A camera has to read 102 wells in a 24 mm circle while air presses them against a heated plate. This part is the soft, see-through wall between air and film.
- Datum: centre of the front face of a ring-shaped spigot; y toward the film.
- Spigot: 28.2 mm outside and 26.2 inside, 1.2 high on a flat floor. Air comes in through its middle, and a glass window closes the room behind.
- A clamping plate lies from y = 1 to y = 3, with a 25.4 mm window.
- The heated plate is at y = 4 and cycles between 60 and 95 °C.
- Air at 1.4 bar, vented between runs.
- Blue light goes in and green comes out through the part, so no fold or step may lie over the wells.
- It must seal without adhesive, in a room of 33 mm diameter.
- Yearly need: 1,500.

The camera rules out any relief over the wells, so the crown is a plain flat disc, 27 mm across, of clear silicone. It reaches y = 3.9, so a flat of 25.6 mm rests on the 0.1 mm film from the start, 0.8 mm past the wells all round. A crown 25 mm wide and 2 mm high would have only 2 mm to go, but its skin would have to stretch most at its edge, and its free face would be 0.2 mm smaller than the wells' circle. Even at a slope of 45° that skin would need 2 mm all round to come down, so it would lie flat on only about 20 mm of the 24 and miss about a third of the wells. The crown doesn't pass the clamping plate's 25.4 mm window: the plate's designer is asked to open it to 27.4 mm, which still leaves the whole bead covered. Contact over the outermost wells, and their filling under the resting skin, are still to be tested. Silicone stands the 95 °C.

The skin is 0.6 mm thick. Inside it the free face is 25.8 mm across, so 1.4 bar gives 523 mm² x 0.14 = 73 N in all. The wells' circle takes 452 mm² x 0.14 = 63 N of it.

Round the crown runs a 2 mm flange, 31 mm in diameter and 1.4 thick. Its bead, 1.5 wide and 1.2 high, has a 28 mm bore that is stretched over the 28.2 mm spigot. The plate then squeezes flange and bead from 2.6 to 2.2 mm, which seals them. The crown's edge is rounded by 0.7 mm. It is compression-moulded, parted at the back of the flange.

CAD program (CadQuery, mm):

```python
"""Array bladder. Flat, since the camera looks through it.
The origin is the brief's datum, but the crown points toward -z: the brief's y is -z here."""

import cadquery as cq

FLANGE_T = 1.4
CROWN_H = 3.9  # up to the film, which is 0.1 thick and lies on the heated plate
ROLL_R = 0.7
ARRAY_SKIN_T = 0.6
BEAD_W = 1.5
BEAD_H = 1.2
ARRAY_BLADDER_D = 27  # its flat reaches past the 24 mm circle of wells


def array_outline(grow):
    return cq.Workplane("XY").circle(ARRAY_BLADDER_D / 2 + grow)


def crown(inset):
    """A bladder's outside from its seat down."""
    body = array_outline(-inset).extrude(-(CROWN_H - inset))
    return body.faces("<Z").edges().fillet(ROLL_R - inset)


skin = ARRAY_SKIN_T

flange = 2  # the width of the bladder's rim round its crown
bead = array_outline(flange).circle(ARRAY_BLADDER_D / 2 + flange - BEAD_W).extrude(BEAD_H)
hat = (
    crown(0)
    .union(array_outline(flange).extrude(-FLANGE_T))
    .cut(crown(skin))
    .union(bead)
)

result = hat
```
